This plate closes the right side of a pallet truck's drive frame and ties its other plates together. Distances run rearward from the plate's front edge and upward from the floor.

- Top plate: underside at 790.
- Rear closing plate: its outer face leans forward 11°, on a line from a point 278 back, 205 up. The plate itself starts 694 up; a removable cover closes the rear below it. Below the 205, a skirt laps the last 20 mm.
- Caster: axis 160 back, 45 inboard of the plate. Its wheel sweeps an 82 mm radius and rises to 115.
- Charging block: centred 130 back, 255 up; four M6 screws on 140 x 60. Live posts and nuts behind it fill 102 x 50.
- A 20 mm reamer on its bar must reach pivots at (47, 160) and (145, 670) after welding.
- Load: 5.6 kN upward from the drive wheel, through a rail welded inside.
- Pallets and racking will strike it. Keep 30 mm off the floor.
- 300 a year.

Nearly everything here is an outline with holes, so I laser-cut it from S355 and weld it in. At 15 mm it shrugs off 5.6 kN; the thickness is for knocks, and it gives the M6 threads ample depth.

The rear edge follows the closing plate's 11° lean, and the lower edge stands 40 mm off the floor. An arch clears the caster. At the plate the wheel reaches √(82² − 45²) = 69 mm each way, so 80 mm leaves 11, and a height of 124 leaves 9 above the raised wheel.

A 116 x 58 window keeps the steel at least 4 mm from the live parts. The four tapped holes stay outside it; they are drilled 5 mm and tapped after cutting, as a laser makes poor holes that small in 15 mm plate. Two 24 mm holes let the reamer through and take plugs afterwards. The window and arch corners are rounded, so knocks don't start cracks there.

The part in build123d (millimetres):

```python
"""Near side plate, the frame's right one. x runs forward, with the front edge at -250; y is the height above the floor; z = 0 is mid-thickness."""

import math
from functools import cache
from build123d import *

SUB = Mode.SUBTRACT
SIDES = (-1, 1)  # the two signs, for symmetrical holes


def sin(angle):
    return math.sin(math.radians(angle))


def cos(angle):
    return math.cos(math.radians(angle))


def tan(angle):
    return math.tan(math.radians(angle))


def polar(radius, angle):
    return radius * cos(angle), radius * sin(angle)


def spoke(radius, angle):
    return Vector(polar(radius, angle))


def corners(dx, dy):
    return [(a * dx, b * dy) for a in SIDES for b in SIDES]


def heading(start, end):
    return math.degrees(math.atan2(end[1] - start[1], end[0] - start[0]))


TOOL_HOLE_D = 24
SILL_Z = 40
TOP_Z = 800
FRONT_X = -250
SIDE_T = 15
TOP_T = 10
CROSS_T = 12
UNDER_TOP_Z = TOP_Z - TOP_T
LEAN, RIM_X, RIM_Z = 11, -528, 205  # the side plates' rear edge leans forward from here
TOP_BACK_X = RIM_X + (UNDER_TOP_Z - RIM_Z) * tan(LEAN)
ARCH_Z, ARCH_HALF = 124, 80
CASTER_X = -410
CHARGE_X = -380
CHARGE_Z = 255
CONTACT_HOLE_X = 45
CHARGE_HOLES = corners(70, 30)
CRANK_PIVOT = (-297, 160)
LINK_REACH = 30
LINK_REAR = (RIM_X + (670 - RIM_Z) * tan(LEAN) + (CROSS_T + LINK_REACH) / cos(LEAN), 670)


def outline(*points, mode=Mode.ADD):
    """A polygon; a third number rounds that corner."""
    ends, edges = [], []
    for before, point, after in zip(points[-1:] + points[:-1], points, points[1:] + points[:1]):
        corner, come, go = Vector(point[:2]), heading(before, point), heading(point, after)
        turn, radius = (go - come + 180) % 360 - 180, sum(point[2:])
        lead = radius * tan(abs(turn) / 2)
        ends.append((corner - spoke(lead, come), corner + spoke(lead, go)))
        if radius:
            middle = corner + spoke(radius / cos(turn / 2) - radius, come + turn / 2 + math.copysign(90, turn))
            edges.append(Edge.make_three_point_arc(ends[-1][0], middle, ends[-1][1]))
    edges += [Edge.make_line(a[1], b[0]) for a, b in zip(ends, ends[1:] + ends[:1])]
    face = Face(Wire(edges))
    add(face if face.normal_at().Z > 0 else -face, mode=mode)


def holes(diameter, *points):
    with Locations(*points):
        Circle(diameter / 2, mode=SUB)


def window(x, y, length, width, radius):
    with Locations((x, y)):
        RectangleRounded(length, width, radius, mode=SUB)


def side_plate_outline():
    arch = [(CASTER_X - ARCH_HALF - 12, SILL_Z), (CASTER_X - ARCH_HALF, ARCH_Z, 15), (CASTER_X + ARCH_HALF, ARCH_Z, 15), (CASTER_X + ARCH_HALF + 12, SILL_Z)]
    outline((FRONT_X, SILL_Z), (FRONT_X, UNDER_TOP_Z), (TOP_BACK_X, UNDER_TOP_Z), (RIM_X, RIM_Z), (RIM_X, SILL_Z), *arch)
    holes(TOOL_HOLE_D, CRANK_PIVOT, LINK_REAR)  # for the reamer, and plugged afterwards


@cache
def make_near_side_plate():
    with BuildPart() as plate:
        with BuildSketch():
            side_plate_outline()
            with Locations((CHARGE_X, CHARGE_Z)):
                holes(6, *CHARGE_HOLES)
                window(0, 0, 2 * CONTACT_HOLE_X + 26, 58, 12)  # room round the contacts' posts and nuts
        extrude(amount=SIDE_T / 2, both=True)
    return plate.part


result = make_near_side_plate()
```
